One arm of a folding quadcopter carries a motor and a rotor, swings on the body and cools the motor with the rotor's downwash; 200,000 a year of this hand. In mm from the hinge axis and the arm's underside, the rotor's axis is 50 out and 4.5 to the right (seen from above, looking outward), and on that line lies a 7 x 16.5 motor, 4.6 high, its face 7.3 short of the rotor, driving a 10 wide gear that rises to 7.3. The upper rotor bush (2.5 body, 1.6 long, 3.2 flange) seats at 8.3, a cover closes the arm from below with 1.2 screws 17.5 out on the motor's line and 43.3 out, 5.3 to each side, and the body offers 4.4 hinge holes above and below a gap from 1.5 to 7.05, through which two 0.6 leads go inside. The cover has outlets for the air, two silicone cords that press the motor up and, round the rotor's axis, an 11.1 spigot that reaches up to 4. Its tail lies in the arm's hinge end, up to 3.4 high, and is the spring of the detent that holds the arm open or folded; it needs a rib to bend over, 14.8 out. Landings push the rotor up with 2.7 N.

Motor, gear and leads all have to go in, so the arm is a channel that opens downward, and it moulds in ABS without a slide. It is 9.3 mm wide: the 7 mm motor, two 1.05 mm walls and 0.2 mm to spare. Saddles and end stops inside place the motor.

Toward the hinge it thins to a neck 5.3 mm high, to fit the body's gap, and the neck's walls grow to 1.7 mm because the landing bends it most there. The hub ends in two 4.2 mm trunnions, and a 1.9 mm way through the upper one passes both leads.

At the rotor a round pod of 6.6 mm radius clears the gear. Its raised cap holds the bush in a seat with six flats, which the bush crushes as it is pressed in. A ledge in the pod takes the push of the cover in a landing. Six 1.5 mm vents over the motor let the downwash in.

The model, in CadQuery:

```python
"""Arm B."""

from math import acos, atan2, cos, degrees, hypot, radians, sin, tan
import cadquery as cq

WALL = 1.0
THIN = 1.05  # the arm's walls
SLIM = 0.95  # where room is short
RIB = 1.2  # at the root
DRAFT = 0.6
LEAN = tan(radians(DRAFT))
CORNER_R, ROOT_R = 0.5, 0.3  # inside corners: between walls, and at ribs or where a piece moves close by
PLAY = 0.2
GAP = 0.1
END_PLAY = 0.05
LEAD_IN = 0.3
FAR = 80  # past the end of any piece
SHORT_SCREW = 4
PILOT_D = 0.95
BOSS_D = 2.8
TIP_ROOM = 0.55
ARM_REACH, ARM_OFFSET = 50, 4.5  # pivot to rotor, along and across the arm
ARM_W, ARM_H, ARM_EDGE_R = 9.3, 9.2, 1.0
ROTOR = (ARM_REACH, ARM_OFFSET)
NECK_Z0, NECK_Z1 = 1.7, 7.0
NECK_INNER_X, NECK_OUTER_X = 8.5, 6  # where the two sides bend toward the hub
NECK_HEADING = 31
STEP_HEADING, STEP_FOOT, STEP_TOP, STEP_UNDER = 38, 11.4, 12.4, 13.2  # the slanted step from neck to arm
DIMPLE_AT, DIMPLE_D, DIMPLE_DEPTH = (8, 4), 1.4, 0.2
HUB_R, SLEEVE_R, LEAD_BORE_R, LEAD_SLOT_W, UPPER_TRUNNION_H, LOWER_TRUNNION_H = 4.0, 2.1, 1.0, 1.4, 1.8, 1.6
NECK_WALL, NECK_WALL_ENDS, HUB_CORE = 1.7, (16, 12), (92, 330)  # the hub is cored between two headings
LEAF_T, LEAF_END_W, LEAF_ROOT_X = 1.7, 2.3, 14.8  # the cover's tail is the detent's spring: 3.3 N on its ridge, 27 N mm at the arm
LEAF_TOP = NECK_Z0 + LEAF_T
RIDGE_AT = 3.1
RIDGE_L = 1.2
POD_R, POD_H, POD_EDGE_R, POD_RAMP = 6.6, 8.55, 0.6, (42.5, 43.8)  # the arm's back ramps down to the pod
CAP_R, CAP_TOP_R, CAP_Z = 5.1, 4.6, 10.4
UPPER_BOSS_R = 2.7
WELL_D = 3.8
VENT_D, VENT_FIRST, VENT_PITCH, VENT_ROW, VENT_COUNT = 1.5, 11.7, 4.7, 1.9, 3
EAR_BACK, EAR_OUT, EAR_D, EAR_TOP, COVER_EAR_D, COVER_EAR_H = 6.7, 5.3, 2.9, 6.7, 3.5, 2.0
EARS = [(ARM_REACH - EAR_BACK, ARM_OFFSET + s * EAR_OUT) for s in (1, -1)]
ROOT_SCREW = (17.5, ARM_OFFSET)
EAR_SINK = 0.6  # shallow, so that the thin rim round the screw's head fills
COVER_SEATS = [*[(at, EAR_SINK, COVER_EAR_H) for at in EARS], (ROOT_SCREW, LEAF_TOP - WALL, LEAF_TOP)]  # each screw of a cover, where its head bears, and where the cover meets the arm
SADDLE_X = 40.7
SADDLE_Z = 5.9
MOTOR_STOP_Z = 6.2
REAR_SADDLE_X, REAR_SADDLE_W = 27.2, 2.0  # narrow, like the end stop behind it, so that the cooling air passes
SKIRT_Z = 4.0
SPIGOT_R, LEDGE_R = POD_R - SLIM - GAP, 5.3  # the cover's spigot stands against a ledge, which takes the landings
MOTOR_D = 7
MOTOR_L = 16.5
MOTOR_FACE, MOTOR_Z = ARM_REACH - 7.3, 4.6
MOTOR_BACK = MOTOR_FACE - MOTOR_L
CROWN_ROOT = 1.7
CROWN_WEB = 0.85
BUSH_PRESS = 0.06
BUSH_D = 2.5
BUSH_L = 1.6
BUSH_FLANGE_H = 0.4
ROTOR_FLOAT = 0.12
CROWN_Z1 = MOTOR_Z + CROWN_ROOT + CROWN_WEB
COLLAR_TOP = CROWN_Z1 + 0.65
UPPER_BUSH_Z = COLLAR_TOP + ROTOR_FLOAT + BUSH_FLANGE_H


def polar(r, heading, centre=(0, 0)):
    return centre[0] + r * cos(radians(heading)), centre[1] + r * sin(radians(heading))


def rectangle(x0, y0, x1, y1):
    return [(x0, y0), (x1, y0), (x1, y1), (x0, y1)]


def spoke(heading, width, start, end):
    """A strip that runs out from the origin."""
    return [polar(width / 2, heading + s * 90, polar(r, heading)) for r, s in ((start, 1), (start, -1), (end, -1), (end, 1))]


def anticlockwise(points):
    area = sum(a[0] * b[1] - a[1] * b[0] for a, b in zip(points, [*points[1:], points[0]]))
    return list(points if area > 0 else reversed(points))


def inset(points, by):
    """The outline with every side moved inward."""
    points, moved = anticlockwise(points), []
    for before, here, after in zip([points[-1], *points], points, [*points[1:], points[0]]):
        a = (cq.Vector(*here, 0) - cq.Vector(*before, 0)).normalized()
        b = (cq.Vector(*after, 0) - cq.Vector(*here, 0)).normalized()
        step = by / (1 + a.dot(b))
        moved.append((here[0] - (a.y + b.y) * step, here[1] + (a.x + b.x) * step))
    return moved


def prism(points, start, end):
    """The outline extruded along z from start to end."""
    return cq.Workplane("XY", origin=(0, 0, start)).polyline(points).close().extrude(end - start)


def drafted(points, start, end):
    """The outline extruded along z from start to end, growing narrower by the draft."""
    foot = [cq.Vector(*p, start) for p in anticlockwise(points)]
    top = [cq.Vector(*p, end) for p in inset(points, LEAN * abs(end - start))]
    sides = [[a, b, d, c] for a, b, c, d in zip(foot, [*foot[1:], foot[0]], top, [*top[1:], top[0]])]
    faces = [cq.Face.makeFromWires(cq.Wire.makePolygon(corners, close=True)) for corners in (foot, top, *sides)]
    return cq.Workplane(obj=cq.Solid.makeSolid(cq.Shell.makeShell(faces)))


def turned(points, angle=360):
    """A profile of radii and heights, revolved about z."""
    return cq.Workplane("XZ").polyline(points).close().revolve(angle, (0, 0, 0), (0, 1, 0))


def pin(d, start, end, way=1, tip=0):
    """A round post or hole along z with draft from start to end, and a chamfer there."""
    r, end_r, back = d / 2, d / 2 - way * LEAN * abs(end - start), tip if end < start else -tip
    corner = [(end_r, end + back), (end_r - tip, end)] if tip else [(end_r, end)]
    return turned([(0, start), (r, start), *corner, (0, end)])


def domed(d, start, end, radius):
    """An upright post with draft and a rounded top edge."""
    return pin(d, start, end).faces(">Z").edges("%CIRCLE").fillet(radius)


def bore(d, mouth, end, lead_in=0.15):
    """A straight hole along z, with a lead-in at its mouth."""
    inward = lead_in if end > mouth else -lead_in
    return turned([(0, mouth), (d / 2 + lead_in, mouth), (d / 2, mouth + inward), (d / 2, end), (0, end)])


def arc_wall(r0, r1, start, end, z0, z1):
    """Part of a ring between two headings, with draft."""
    lean = LEAN * (z1 - z0)
    wall = turned([(r0, z0), (r1, z0), (r1 - lean, z1), (r0 + lean, z1)], end - start)
    return wall.rotate((0, 0, 0), (0, 0, 1), start)


ARM_INNER_Y, ARM_OUTER_Y = ARM_OFFSET - ARM_W / 2, ARM_OFFSET + ARM_W / 2
INNER_BEND, OUTER_BEND = (NECK_INNER_X, ARM_INNER_Y), (NECK_OUTER_X, ARM_OUTER_Y)
STEP_PLANE = cq.Plane((0, 0, 0), (*polar(1, STEP_HEADING), 0), (*polar(1, STEP_HEADING - 90), 0))


def hub_tangent(point, way):
    return polar(HUB_R, degrees(atan2(point[1], point[0]) + way * acos(HUB_R / hypot(*point))))


def arm_outline():
    """Hub, neck and arm, seen from above."""
    inner, outer = hub_tangent(INNER_BEND, -1), hub_tangent(OUTER_BEND, 1)
    return (
        cq.Workplane("XY")
        .moveTo(*inner)
        .lineTo(*INNER_BEND)
        .lineTo(ARM_REACH, ARM_INNER_Y)
        .lineTo(ARM_REACH, ARM_OUTER_Y)
        .lineTo(*OUTER_BEND)
        .lineTo(*outer)
        .threePointArc((-HUB_R, 0), inner)
        .close()
    )


def channel_outline():
    """The inside of an arm: it narrows through the neck, whose walls are thicker, into the hub."""
    outer_root, inner_root, inner_mouth, outer_mouth = spoke(NECK_HEADING, LEAF_END_W, RIDGE_AT - RIDGE_L / 2 - LEAD_IN, HUB_R)
    inner = [(NECK_INNER_X, ARM_INNER_Y + NECK_WALL), (NECK_WALL_ENDS[0], ARM_INNER_Y + THIN), (ARM_REACH, ARM_INNER_Y + THIN)]
    outer = [(ARM_REACH, ARM_OUTER_Y - THIN), (NECK_WALL_ENDS[1], ARM_OUTER_Y - THIN), (NECK_OUTER_X + NECK_WALL / 2, ARM_OUTER_Y - NECK_WALL)]
    return [inner_root, inner_mouth, *inner, *outer, outer_mouth, outer_root]


def arm_top(wall=0):
    """The line of the arm's back across its step, from the hub outward."""
    shift = wall * 0.65
    return [(-FAR, NECK_Z1 - wall), (STEP_FOOT + shift, NECK_Z1 - wall), (STEP_TOP + shift, ARM_H - wall), (FAR, ARM_H - wall)]


ARM_BOTTOM = [(-FAR, NECK_Z0), (STEP_FOOT, NECK_Z0), (STEP_UNDER, 0), (FAR, 0)]


def beyond(line, plane, z):
    """All that lies between the line and a far height."""
    points = [*line, (line[-1][0], z), (line[0][0], z)]
    return cq.Workplane(plane).workplane(offset=-FAR).polyline(points).close().extrude(2 * FAR)


def above(line, plane):
    return beyond(line, plane, FAR)


def below(line, plane):
    return beyond(line, plane, -FAR)


def ear_bar(grow=0):
    width = COVER_EAR_D + 2 * grow
    return cq.Workplane("XY", origin=(ARM_REACH - EAR_BACK, ARM_OFFSET, 0)).slot2D(2 * EAR_OUT + width, width, 90)


def motor_seat():
    return (
        cq.Workplane("YZ", origin=(MOTOR_BACK - PLAY / 2, ARM_OFFSET, MOTOR_Z))
        .circle(MOTOR_D / 2)
        .extrude(MOTOR_L + PLAY)
    )


def crush_seat(d, press, mouth, end):
    """A bore with six flats, which the bush crushes."""
    return (
        cq.Workplane("XY", origin=(0, 0, mouth))
        .polygon(6, (d - press) / cos(radians(30)))
        .extrude(end - mouth)
        .intersect(pin(d + GAP, mouth, end, way=0))
        .union(bore(d - PLAY, mouth, end, LEAD_IN - END_PLAY))
    )


def across_arm(x, thickness=THIN):
    """The outline of a rib from wall to wall."""
    return rectangle(x - thickness / 2, ARM_INNER_Y + THIN / 2, x + thickness / 2, ARM_OUTER_Y - THIN / 2)


def arm_room():
    """The channel inside an arm, open below."""
    ceiling = POD_H - THIN
    cap_top = ceiling + CAP_Z - POD_H
    cap = (
        turned([(0, ceiling), (CAP_R - THIN * 0.6, ceiling), (CAP_TOP_R - THIN, cap_top), (0, cap_top)])
        .cut(pin(2 * UPPER_BOSS_R, CAP_Z, UPPER_BUSH_Z))
        .faces(">Z")
        .edges()
        .fillet(ROOT_R)
    )
    # every edge of the ceiling is rounded, but for the hollow one at the foot of the step
    top = arm_top(THIN)
    room = (
        drafted(channel_outline(), 0, ARM_H)
        .cut(above(top, STEP_PLANE))
        .faces()
        .filter(lambda f: f.normalAt().z > 0.3)
        .edges()
        .filter(lambda e: abs(STEP_PLANE.toLocalCoords(e.Center()).x - top[1][0]) > 0.01)
        .fillet(CORNER_R)
    )
    room = (
        room.cut(above([(MOTOR_FACE + LEAD_IN, ceiling), (FAR, ceiling)], "XZ"))
        .union(pin(2 * (SPIGOT_R + GAP), 0, SKIRT_Z).translate((*ROTOR, 0)))
        .union(domed(2 * LEDGE_R, SKIRT_Z, ceiling, ROOT_R).translate((*ROTOR, 0)))
        .union(cap.translate((*ROTOR, 0)))
    )
    # the motor's saddles and end stops
    rear = rectangle(MOTOR_BACK - GAP - THIN, ARM_OFFSET - REAR_SADDLE_W / 2, REAR_SADDLE_X + THIN / 2, ARM_OFFSET + REAR_SADDLE_W / 2)
    room = (
        room.cut(prism(across_arm(SADDLE_X), SADDLE_Z, SADDLE_Z + ARM_H))
        .cut(prism(rear, MOTOR_STOP_Z, MOTOR_STOP_Z + ARM_H))
        .union(motor_seat())
        .cut(prism(across_arm(MOTOR_FACE + GAP + THIN / 2), MOTOR_STOP_Z + LEAD_IN, ARM_H + LEAD_IN))
    )
    room = room.cut(pin(BOSS_D + 2 * GAP, ARM_H, LEAF_TOP).translate((*ROOT_SCREW, 0)))
    for at in EARS:
        room = room.cut(pin(EAR_D, COVER_EAR_H, ARM_H).translate((*at, 0)))
    # the rib that the detent's spring bends over
    room = room.cut(drafted(rectangle(LEAF_ROOT_X, ARM_OFFSET - RIB / 2, ROOT_SCREW[0], ARM_OFFSET + RIB / 2), ARM_H, LEAF_TOP))
    # the leads' way up through the pivot, and the core round it
    return (
        room.union(pin(2 * LEAD_BORE_R, 0, NECK_Z1 + UPPER_TRUNNION_H))
        .union(drafted(spoke(NECK_HEADING, LEAD_SLOT_W, 0, HUB_R), 0, NECK_Z1 - THIN))
        .union(arc_wall(SLEEVE_R + END_PLAY, HUB_R - THIN, *HUB_CORE, 0, NECK_Z1 - THIN))
    )


def arm():
    part = (
        arm_outline()
        .extrude(ARM_H, taper=DRAFT)
        .faces(">Z")
        .edges()
        .fillet(ARM_EDGE_R)
        .cut(above(arm_top(), STEP_PLANE))
    )
    # pod and cap
    cap = turned([(0, POD_H), (CAP_R, POD_H), (CAP_TOP_R, CAP_Z), (0, CAP_Z)])
    part = (
        part.cut(above([(POD_RAMP[0], ARM_H), (POD_RAMP[1], POD_H - GAP), (FAR, POD_H - GAP)], "XZ"))
        .union(domed(2 * POD_R, 0, POD_H, POD_EDGE_R).translate((*ROTOR, 0)))
        .union(cap.translate((*ROTOR, 0)))
        .cut(pin(WELL_D, CAP_Z, UPPER_BUSH_Z + BUSH_L).translate((*ROTOR, 0)))
    )
    # screw ears
    for at in EARS:
        part = part.union(domed(EAR_D, COVER_EAR_H, EAR_TOP, EAR_D * 0.4).translate((*at, 0)))
    part = part.cut(below(ARM_BOTTOM, STEP_PLANE))
    # trunnions
    part = (
        part.union(pin(2 * SLEEVE_R, NECK_Z1, NECK_Z1 + UPPER_TRUNNION_H, way=0, tip=LEAD_IN))
        .union(pin(2 * SLEEVE_R, NECK_Z0, NECK_Z0 - LOWER_TRUNNION_H, way=0, tip=PLAY))
        .cut(arm_room())
        .cut(bore(2 * LEAD_BORE_R - GAP, NECK_Z1 + UPPER_TRUNNION_H, NECK_Z1, LEAD_IN))
        .cut(ear_bar(GAP).extrude(COVER_EAR_H))
    )
    for at, head, seat in COVER_SEATS:
        part = part.cut(bore(PILOT_D, seat, head + SHORT_SCREW + TIP_ROOM).translate((*at, 0)))
    part = part.cut(crush_seat(BUSH_D, BUSH_PRESS, UPPER_BUSH_Z, CAP_Z).translate((*ROTOR, 0)))
    # vents over the motor, and the dimple on the neck
    vents = (
        cq.Workplane("XY", origin=(ARM_REACH - VENT_FIRST - VENT_PITCH, ARM_OFFSET, ARM_H - 2 * THIN))
        .rarray(VENT_PITCH, 2 * VENT_ROW, VENT_COUNT, 2)
        .circle(VENT_D / 2)
        .extrude(2 * THIN)
    )
    dimple = cq.Workplane("XY", origin=(*DIMPLE_AT, NECK_Z1 - DIMPLE_DEPTH)).circle(DIMPLE_D / 2).extrude(2 * DIMPLE_DEPTH)
    return part.cut(vents).cut(dimple)


part = arm()
hand = -1

result = part if hand > 0 else part.mirror("XZ")
```
